This is the back of a C-shaped frame round a wearer's thigh. Two 20 × 20 mm cross bars stand off its inner face, one towards each end. The lab must be able to set each with its axis 82 to 106 mm from the bar's middle, in steps of 6 mm.

Each cross bar is tapped M5 in its end, on its axis, and takes a button-head screw with a 3 mm key. Under the screw's head, in this bar's groove, lies an aluminium plate of 26 × 12 × 2 mm that spreads the pull along the lips. A corner bracket beside it has its foot screw 20 mm further out, in an M4 nut for 6 mm slots. The frame hangs on two M3 screws, 22 mm each side of a pivot that lies 6 mm from the middle; their nuts, plates of the same size, fit the same slot. Nothing is fixed to the underside. A pad pushes on a cross bar with 170 N, 122 mm from this bar. Keep it light: it swings with the leg. Ten a year.

Nuts for 6 mm slots and cross bars that move call for standard 20 × 20 mm slotted profile, here in 6063-T6. It is sawn to 264 mm. The outermost foot screw stands at 106 + 20 = 126 mm, which leaves 6 mm of groove beyond it.

The M5 screws are the difficulty. Their heads lie in the inner groove, facing the bar's core, where no key reaches them. So I drill a row of five 4 mm holes through the core near each end, at 82, 88, 94, 100 and 106 mm. The key goes in through the outer groove and the core to the screw. These holes also set the 6 mm steps. They pass between the lips, so the lips that carry the 21 N m from a pad stay whole.

The underside holds nothing, so the lips of that groove are milled off, 16 mm wide, except for 5 mm at each end.

CAD program (build123d, mm):

```python
"""Long bar. x runs along it from its middle; its underside lies at y = +10, its inner face at z = -10."""

import math
from build123d import *

PROFILE, SLOT_W, SLOT_LIP, SLOT_DEEP, PROFILE_WEB, PROFILE_BORE, PROFILE_R = 20, 6.2, 1.2, 6.6, 1, 4.2, 1.5  # light profile 20, slot 6
KEY_HOLE = 4
KEY_STEPS = range(82, 107, 6)
LONG_BAR_L = 264
LIP_RELIEF_W, LIP_RELIEF_END, LIP_RELIEF_DEEP = 16, 5, SLOT_LIP + 0.2  # the unused lips of the underside's groove are milled off but for their ends, to save weight


def profile_section(web_t=PROFILE_WEB):
    """20 x 20 profile with four slots of 6."""
    half, web = PROFILE / 2, web_t / math.sqrt(2)
    right = [(SLOT_W / 2, half + 1), (SLOT_W / 2, half - SLOT_LIP), (half - SLOT_LIP - web, half - SLOT_LIP), (half - SLOT_DEEP - web, half - SLOT_DEEP)]
    with BuildSketch() as section:
        RectangleRounded(PROFILE, PROFILE, PROFILE_R)
        with PolarLocations(0, 4):
            Polygon(*right[::-1], *[(-x, y) for x, y in right], align=None, mode=Mode.SUBTRACT)
        Circle(PROFILE_BORE / 2, mode=Mode.SUBTRACT)
    return section.sketch


def lip_relief(bar_length):
    return RectangleRounded(bar_length - 2 * LIP_RELIEF_END, LIP_RELIEF_W, 4.2)


KEY_ROW = [(end * x, 0) for end in (-1, 1) for x in KEY_STEPS]

section, relief = profile_section(), lip_relief(LONG_BAR_L)
with BuildPart() as bar:
    with BuildSketch(Plane.YZ):
        add(section)
    extrude(amount=LONG_BAR_L / 2, both=True)
    with Locations(*KEY_ROW):
        Cylinder(KEY_HOLE / 2, PROFILE, mode=Mode.SUBTRACT)
    with BuildSketch(Plane((0, PROFILE / 2, 0), x_dir=(1, 0, 0), z_dir=(0, 1, 0))):
        add(relief)
    extrude(amount=-LIP_RELIEF_DEEP, mode=Mode.SUBTRACT)

result = bar.part
```
